A block is needed between the two carbon springs of a prosthetic foot. It clamps the sloping upper one from below and carries the level lower one. Datum: where the leg's axis meets the upper spring's top; x forward, z up.

Upper spring: 6 mm thick, 41 mm wide, falling 18 degrees forward. Along it, the underside is straight to 16 mm, then curves down at 270 mm radius. A belly with a 29 mm wide sole stands out from -18 to 45 mm, 2 mm at most. Two M6×20 screws at -33, 14 mm apart, come up from below and need 7 mm of thread above the spring. A 4 mm dowel stands at -41.

Lower spring: 3.4 mm thick, top at z = -26.2, flat from x = 19 to 50, then bending down rearward; 8.3 mm holes at x = 39, y = ±7.5. M5 screws from below end at z = -22.1.

Heel pad: flat back at z = -17.3, barbed 5.2 mm pegs, 4 mm long, at x = -20.8, y = ±5. The lower spring bends up onto it early in each step, and it takes most of the heel's moment.

The heel pushes up with 3,760 N, 42 mm behind the datum. Wet; 1,000 yearly.

The bed must follow a curved laminate closely and stay light, so this is 7075-T6 milled from bar and anodised.

Its flange under the clamp is 7 mm thick. With the 6 mm spring, that leaves exactly 7 mm of an M6×20 for the thread above. The bed has a 0.3 mm bevel round its rim. A trough with a 28 mm floor and 6 mm coves stays 0.2 mm clear of the belly, and slopes forward. It runs out 6 mm short of the front edge, where the spring lies on the bed, so it drains only as the spring lifts at each step.

Below, the lower spring's seat ends at x = 20 in a rocker of 58 mm radius, which leaves the spring room to bend up. That is 19 mm behind the M5 screws. On this lever alone the heel would pull the pair with 3,760 × 62 / 19 = 12,300 N, so it takes the pad as well to keep their pull low. The block is thin at those screws, so two sleeves, 8 mm across and 2 mm high, stand on the seat. They give the screws 6.1 mm of engagement and locate the spring by its holes.

A pocket of 22 × 29 mm saves mass and opens downward, so it holds no water. The pad's pegs grip in 5 mm holes.

CAD program (build123d, mm):

```python
"""Wedge, with its origin at the datum, x forward and z up.

Seat frame: the same axes tipped 18 degrees forward about the datum, so that the top of the upper spring is its XY plane.
The forefoot spring, or keel, is the upper one, the heel spring the lower one, and the limiter is the heel pad.
"""

from functools import cache
from math import acos, asin, cos, degrees, radians, sin
from build123d import *

WIDTH = 41  # wedge and the roots of both springs
HALF = WIDTH / 2
SEAT_SLOPE = 18
TAIL_TIP, TAIL_R, TAIL_FLANK_R = -46.4, 17.5, 69  # egg-shaped rear outline, in the seat frame
FAR = 200  # reach of a cut through everything
KEEL_T = 6
KEEL_TOP = (19 - TAIL_TIP, (210, -17), (65, 39), 30)
KEEL_UNDER = (16 - TAIL_TIP, (270, -13.6), (70, 35.6), 32)  # tapers to 2.3 at the toe
BELLY_START, BELLY_FALL = (-25, -5.5), 4  # its sole comes out of the underside ahead of the clamp, and goes back in at the heel screws
BELLY_SOLE = (33, (100, 7), (320, -6))
HEEL_Z = -26.2
LEAD_IN = 0.3
FLANGE_T = 7
BOSS_Z, BOSS_BACK, BOSS_CORNER_R, BOSS_SIDE_X, BOSS_SIDE_R = -17.3, -28.2, 7, -12, 40
ROCKER_X, ROCKER_R, ROCKER_BLEND_R = 20, 58, 8.5  # the heel spring bears at the start of this arc, and bends up into the room behind
WEDGE_FRONT, FRONT_CORNER_R = 48.5, 3
SEAM = 0.3  # bevel along the forefoot spring
TROUGH_W, TROUGH_R, TROUGH_GAP = 28, 6, 0.2  # floor and coves, clear of the spring's belly; it slopes forward, and runs out short of the front edge
POCKET_X, POCKET_L, POCKET_W, POCKET_R, POCKET_Z = 3, 22, 29, 7, -15  # open downward, so it holds no water
HEEL_PAD_X = -20.8
PEG_HOLE_D = 5
PEG_H = 4
PEG_END_GAP = 0.5
HEEL_PEG_Y = 5
M6_CLEAR = 6.4
M5 = 5
CLAMP_X = -33
CLAMP_Y = 7
HEEL_SCREW_X = 39
HEEL_SCREW_Y = 7.5
SLEEVE_D = 8
SLEEVE_H = 2
DOWEL_PRESS_D = 3.98
CLAMP_DOWEL_X = -41
CLAMP_DOWEL_DEPTH = 5
SEAT = Plane.XY.rotated((0, SEAT_SLOPE, 0))
SEAT_SIDE = Plane((0, 0, 0), x_dir=SEAT.x_dir, z_dir=(0, -1, 0))
CLAMP_HOLES = [(CLAMP_X, y) for y in (-CLAMP_Y, CLAMP_Y)]
HEEL_HOLES = [(HEEL_SCREW_X, y) for y in (-HEEL_SCREW_Y, HEEL_SCREW_Y)]
HEEL_PEGS = [(0, y, 0) for y in (-HEEL_PEG_Y, HEEL_PEG_Y)]
FLANGE_Z = -KEEL_T - FLANGE_T


def trace(start, heading, *runs):
    """A smooth chain of straights and arcs."""
    at, way = Vector(start), Vector(1, 0).rotate(Axis.Z, heading)
    with BuildLine() as chain:
        for run in runs:
            edge = JernArc(at, way, *run) if isinstance(run, tuple) else Line(at, at + way * run)
            at, way = edge @ 1, edge % 1
    return Wire(chain.edges())


def between(first, second):
    """The face between two chains that run the same way."""
    with BuildSketch() as sketch:
        with BuildLine():
            add([first, second])
            for end in (0, 1):
                if (first @ end - second @ end).length > 1e-6:
                    Line(first @ end, second @ end)
        make_face()
    return sketch.face()


def symmetric(side):
    """The plan whose left edge is this chain."""
    return between(side, side.mirror(Plane.XZ))


def egg(tip, tip_r, flank_r, front):
    """Left edge of a rear end: a round tip, a flank, and the straight side up to front."""
    turn = asin((flank_r - HALF) / (flank_r - tip_r))
    side_from = tip + tip_r + (flank_r - tip_r) * cos(turn)
    return trace((tip, 0), 90, (tip_r, -degrees(turn)), (flank_r, degrees(turn) - 90), front - side_from)


def tail_plan(front):
    return symmetric(egg(TAIL_TIP, TAIL_R, TAIL_FLANK_R, front))


def keel_faces():
    return trace((TAIL_TIP, 0), 0, *KEEL_TOP), trace((TAIL_TIP, -KEEL_T), 0, *KEEL_UNDER)


def belly_sole(under=0):
    """Side view of the belly's sole, or of a line so far under it."""
    return trace((BELLY_START[0], BELLY_START[1] - under), -BELLY_FALL, *BELLY_SOLE)


def across(path):
    """The plane square to the start of a path that lies in XZ, with its y upward."""
    return Plane(path @ 0, x_dir=(0, 1, 0), z_dir=path % 0)


def wedge_underside():
    """Side view of the wedge's underside, front to back: heel seat, rocker and boss."""
    turn = degrees(acos(1 - (BOSS_Z - HEEL_Z) / (ROCKER_R + ROCKER_BLEND_R)))
    boss_front = ROCKER_X - (ROCKER_R + ROCKER_BLEND_R) * sin(radians(turn))
    return trace((WEDGE_FRONT, HEEL_Z), 180, WEDGE_FRONT - ROCKER_X, (ROCKER_R, -turn), (ROCKER_BLEND_R, turn), boss_front - BOSS_BACK)


def boss_plan():
    turn = degrees(asin((BOSS_SIDE_X - BOSS_BACK - BOSS_CORNER_R) / (BOSS_SIDE_R - BOSS_CORNER_R)))
    side = trace((WEDGE_FRONT, HALF), 180, WEDGE_FRONT - BOSS_SIDE_X, (BOSS_SIDE_R, turn), (BOSS_CORNER_R, 90 - turn))
    with BuildSketch() as plan:
        add(symmetric(side))
        fillet(plan.vertices().group_by(Axis.X)[-1], FRONT_CORNER_R)
    return plan.face()


def bed_rim(wedge):
    """The edge round the two faces of the wedge that the forefoot spring lies on."""
    flat, curved = wedge.faces().filter_by(lambda face: face.normal_at().Z > 0.5).sort_by(lambda face: face.bounding_box().size.Y)[-2:]
    return Wire.combine(set(flat.outer_wire().edges()) ^ set(curved.outer_wire().edges())).sort_by(SortBy.LENGTH)[-1]


def lead_in(d, size=LEAD_IN):
    """Chamfer for the mouth of a hole, whose metal lies below z = 0."""
    return Solid.make_cone(d / 2 - size, d / 2 + size, 2 * size, Plane.XY.offset(-2 * size))


@cache
def make_wedge():
    with BuildPart() as wedge:
        # Body: heel seat, rocker and boss
        extrude(Plane.XZ * between(wedge_underside(), trace((WEDGE_FRONT, HALF), 180, WEDGE_FRONT - BOSS_BACK)), WIDTH, both=True)
        extrude(boss_plan(), FAR, both=True, mode=Mode.INTERSECT)
        # Flange of the rear clamp
        with BuildSketch(SEAT.offset(FLANGE_Z)):
            add(tail_plan(0))
        extrude(amount=-FLANGE_Z)
        # Its top follows the forefoot spring
        extrude(SEAT_SIDE * between(keel_faces()[1], trace((TAIL_TIP, FAR), 0, FAR)), WIDTH, both=True, mode=Mode.SUBTRACT)
        chamfer(bed_rim(wedge.part).edges(), SEAM)
        # Trough for the spring's belly
        floor = SEAT_SIDE * belly_sole(TROUGH_GAP)
        with BuildSketch(across(floor)):
            SlotOverall(TROUGH_W + 2 * TROUGH_R, 2 * TROUGH_R, align=(Align.CENTER, Align.MIN))
        sweep(path=floor, mode=Mode.SUBTRACT)
        # Lightening pocket
        with BuildSketch(Plane.XY.offset(POCKET_Z)):
            with Locations((POCKET_X, 0)):
                RectangleRounded(POCKET_L, POCKET_W, POCKET_R)
        extrude(amount=HEEL_Z, mode=Mode.SUBTRACT)
        # Holes of the rear clamp
        with Locations(SEAT.offset(-KEEL_T)):
            with Locations(*CLAMP_HOLES):
                Hole(M6_CLEAR / 2, FLANGE_T + 1)
            with Locations((CLAMP_DOWEL_X, 0)):
                Hole(DOWEL_PRESS_D / 2, CLAMP_DOWEL_DEPTH)
                add(lead_in(DOWEL_PRESS_D), mode=Mode.SUBTRACT)
        # Sleeves and M5 threads for the heel spring
        with BuildSketch(Plane.XY.offset(HEEL_Z)):
            with Locations(*HEEL_HOLES):
                Circle(SLEEVE_D / 2)
        extrude(amount=-SLEEVE_H)
        chamfer(wedge.edges().group_by(Axis.Z)[0], LEAD_IN)
        with Locations(*HEEL_HOLES):
            Hole(M5 / 2, FAR)
        # Holes for the limiter's pegs
        with BuildSketch(Plane.XY.offset(BOSS_Z)):
            with Locations((HEEL_PAD_X, 0)), Locations(*HEEL_PEGS):
                Circle(PEG_HOLE_D / 2)
        extrude(amount=PEG_H + PEG_END_GAP, mode=Mode.SUBTRACT)
    return wedge.part


result = make_wedge()
```
